Please design the plate that closes the underside of a small driverless vehicle and ties the lower ends of its suspension rods. Datum: vehicle centre, x across, y along, heights from the floor.

- Its top face, at 25 mm, meets two chassis feet with M5 threads at x = 0 and ±100, y = ±107.
- Four 12 mm rods stand on it at x = ±104, y = ±65, with M5 threads in their ends. They take their exact places from their bushes. Each pushes sideways with up to 100 N.
- Drive flanges, 86 mm discs about an axle 75 mm high, lie from x = 79 to 129 on both sides and sink 8 mm.
- Wheel hubs begin at x = ±130.
- A camera at the centre needs a clear view 50 mm across. Its bracket has 4.5 mm holes at x = ±18, y = ±60.

Keep 15 mm off the floor. Dry, dusty depot; 200 a year.

The plate holds four rod ends in line and must stay clear of floor and drives. I cut it from 5 mm S235, 256 x 236 mm, then drill, countersink and tap it in one jig and zinc it. Its underside is 20 mm up.

Five millimetres takes the M5 countersunk heads, which sink 2.85 mm and leave a 2.15 mm land, and gives the camera bracket's M4 screws a thread 5 mm deep. Nothing hangs below at the feet.

At full droop the flanges reach 24 mm, 1 mm below the plate's top. A notch in each side, 56 deep and 44 wide, lets them in; the flange is only about 18 mm wide at that level. The plate ends 2 mm short of the hubs.

The rods' holes are 5.5 mm, so the rods can settle to their bushes before the screws are tightened. The camera looks through a 60 mm hole.

The model, in CadQuery:

```python
"""Belly plate. Drawn with its underside up."""

import cadquery as cq

BELLY_T = 5
BELLY_HALF = 128
BELLY_Y = 118
BELLY_SCREWS = [(x, y) for y in (107, -107) for x in (-100, 0, 100)]
FLANGE_GAP = (112, 44)
CLEAR = {3: 3.4, 4: 4.5, 5: 5.5, 6: 6.6, 8: 9}
ROD_X = 104
ROD_Y = 65
CAMERA_WINDOW = 60
BRACKET_SCREWS = (36, 120)


def grid(dx, dy):
    return [(x * dx / 2, y * dy / 2) for x in (-1, 1) for y in (-1, 1)]


def countersunk(spots, d):
    """The seat of an ISO 10642 head."""
    return spots.cskHole(CLEAR[d], 2 * 1.12 * d, 90)


ROD_SPOTS = grid(2 * ROD_X, 2 * ROD_Y)

# the drives' flanges sink in here
flange_gaps = (
    cq.Workplane("XY")
    .pushPoints([(-BELLY_HALF, 0), (BELLY_HALF, 0)])
    .rect(*FLANGE_GAP)
    .extrude(-BELLY_T)
    .edges("|Z")
    .fillet(8)
)

plate = (
    cq.Workplane("XY")
    .rect(2 * BELLY_HALF, 2 * BELLY_Y)
    .extrude(-BELLY_T)
    .edges("|Z")
    .fillet(8)
    .cut(flange_gaps)
    .pushPoints([(0, 0)])
    .hole(CAMERA_WINDOW)
)
plate = countersunk(plate.pushPoints(BELLY_SCREWS), 5)
plate = (
    plate.pushPoints(ROD_SPOTS)
    .hole(CLEAR[5])  # the rods find their places from the bushes before they are tightened
    .pushPoints(grid(*BRACKET_SCREWS))
    .hole(4)  # M4
)

result = plate
```
